A folding chair's sitting surface is made of identical strips laid front to back. Twelve share an opening 331.8 mm wide.

- Front support: a groove 6.1 mm high and 6 mm deep, its lower face 12 mm below the seat surface.
- Rear support: a ledge, also 12 mm below the surface, 13.5 mm front to back and closed by a step 4 mm high. The rail behind the step stays 8 mm below the surface.
- From the front support's face to that step: 335.5 mm. Clear span: 322 mm.
- The tops must finish flush with the frame at the front and sides.
- Worst load: 1,100 N on four neighbours, so 275 N each at mid-span.
- The wood around it swells and shrinks with the seasons; clothing must not catch.
- Quantity: 144,000 a year.

At 144,000 a year the slat has to be almost a plain strip: moulded in maple, sawn to length, then rebated at the front and rounded at the rear, each in one pass across a whole set.

That rebate leaves a tongue 6 mm thick and 5.5 mm long on the underside, which glues into the groove. The rear end keeps its full thickness and rests on the ledge, where it is glued too, so that it can't be lifted and lever the tongue off. With 334 mm behind the tongue's shoulder, 1.5 mm of room is left at the step.

The section is 26.5 × 12 mm. At mid-span 275 × 322 / 4 = 22 Nm gives 35 MPa; maple breaks at about 90. Twelve slats leave thirteen gaps of 1.06 mm, about twice the 0.5 mm that a slat swells at 2%. Long edges are rounded 1.5 mm so that they don't catch cloth. The upper edge of the rear end is rounded 1.5 mm too: it stands 8 mm clear above the step, where cloth would catch on a sharp edge.

The model, in CadQuery:

```python
"""Slat. X points to the front and Y up; the origin is at the tongue's shoulder, 6 mm below the seat surface."""

import cadquery as cq

SLAT_W = 26.5
SLAT_L = 334
SLAT_R = 1.5
SLAT_T = 12
TONGUE_T = 6
TONGUE_L = 5.5

slat = (
    cq.Workplane("XY", origin=(-SLAT_L, 0, 0))
    .box(SLAT_L + TONGUE_L, SLAT_T, SLAT_W, centered=(False, True, True))
    .edges("|X or (<X and >Y)")  # the long edges and the rear end's upper edge
    .fillet(SLAT_R)
)

# a rebate leaves the tongue
rebate = cq.Workplane("XY", origin=(TONGUE_L / 2, TONGUE_T, 0)).box(
    TONGUE_L, SLAT_T, SLAT_W
)

result = slat.cut(rebate)
```
